This part closes the front of an optics drawer and holds a glass splitter cube and a mirror in line with a camera behind them. 200 a year.

From the cube's middle, mm, +y toward the camera:

- Cube 40 x 40 x 40, 160 g. Light passes above, below and behind. It must be clamped without chipping and come out for cleaning.
- Mirror, 36 wide, 40 high, facing the cube at y -21. Mirror and backing plate are 6 thick together. The mirror is tilted from the front at three points, (±13, -8) and (0, 15) in x and z, and drawn forward by an M3 screw in the middle.
- Drawer tube: 66 x 49 outside, 60 x 43 inside, front end at y -30. M3 x 8 screws through both sides at y -19, z ±16.
- An M4 push rod enters from the right at y -4, z 0; pushes reach 12 N.
- Front face no further than y -33.

Cube and mirror have to keep their places to each other, so one solid piece holds both. I mill it from 6061 and anodise it black against reflections. All pockets open toward the camera, so one clamping cuts them and the glass goes in from there.

The cube lies against the left arm and against two narrow shoulders at y -20, which touch only the edges of its front. The pocket is 41 mm wide. Three nylon-tipped set screws in the right arm close that last millimetre without chipping the glass. Pocket and shoulders run through from top to bottom, so the light is free.

Before the shoulders, a space 37 mm wide takes the mirror and its plate. The front wall is 4 mm thick and holds the three M3 tilt screws. Its outer 2 mm spread to 66 x 49 mm as a flange, which seats on the tube's end. The body has 0.1 mm of play in the tube. The right arm, 8.9 mm thick, also takes the push rod's thread.

The part in OpenSCAD (millimetres):

```openscad
// Prism cradle. The drawer's front; three set screws hold the cube against its left arm and two shoulders, and three more trim the mirror.

$fn = 96;
eps = 0.01;

M3 = 3;
M4 = 4;
M3_CLEARANCE = 3.4;  // ISO 273 medium
CSK_HEAD = 2.24;  // ISO 10642: head over thread

OPTICS_W = 66;
OPTICS_Z = both(24.5);
OPTICS_WALL = 3;
CUBE = 40;
MIRROR_W = 36;
FRONT_T = 4;
PUSH_ROD = [-4, 0];  // y, z
CRADLE_POINTS = [[-19, -16], [-19, 16]];  // y, z
CUBE_POINTS = [[-10, -10], [-10, 10], [12, 0]];  // y, z
TRIM_POINTS = [[-13, -8], [13, -8], [0, 15]];  // x, z; they tilt the mirror, and so shift the image that it returns to the camera

x = OPTICS_W / 2 - OPTICS_WALL - 0.1;
side_z = both(21.4);
open_z = both(21.4 + eps);
front = -32;
cube_x = [-CUBE / 2, 21];

function both(size) = [-size, size];

// A block between two x, two y and two z.
module block(xs, ys, zs) {
    translate([xs[0], ys[0], zs[0]])
        cube([xs[1] - xs[0], ys[1] - ys[0], zs[1] - zs[0]]);
}

// A hole from z = 0 up to depth, open at its start.
module hole(diameter, depth) {
    translate([0, 0, -eps])
        cylinder(d = diameter, h = depth + eps);
}

// A clearance hole with a 90 degree countersink at z = 0.
module countersunk(diameter, head, depth) {
    hole(diameter, depth);
    translate([0, 0, -eps])
        cylinder(r1 = head / 2 + eps, r2 = diameter / 2, h = (head - diameter) / 2 + eps);
}

// Places on the front face, with z pointing into the part.
module on_front(points) {
    for (p = points)
        translate([p[0], front, p[1]])
            rotate([-90, 0, 0])
                children();
}

// Places on the left (-1) or right (1) side, with z pointing into the part.
module on_side(side, points) {
    for (p = points)
        translate([side * x, p[0], p[1]])
            rotate([0, -90 * side, 0])
                children();
}

difference() {
    union() {
        block(both(OPTICS_W / 2), [front, front + 2], OPTICS_Z);
        block(both(x), [front, CUBE / 2], side_z);
    }

    // the cube's seat, and the mirror's room behind the front
    block(cube_x, [-CUBE / 2, CUBE / 2 + eps], open_z);
    block(both(MIRROR_W / 2 + 0.5), [front + FRONT_T, 0], open_z);

    // trim screws, and the screw that draws the mirror plate against them
    on_front(TRIM_POINTS) hole(M3, FRONT_T + eps);
    on_front([[0, 0]]) countersunk(M3_CLEARANCE, CSK_HEAD * M3 + 0.1, FRONT_T + eps);

    // the cube's set screws and the push rod
    on_side(1, CUBE_POINTS) hole(M3, x - cube_x[1] + eps);
    on_side(1, [PUSH_ROD]) hole(M4, x - cube_x[1] + eps);

    // cradle screws
    for (side = [-1, 1])
        on_side(side, CRADLE_POINTS) hole(M3, 10);
}
```
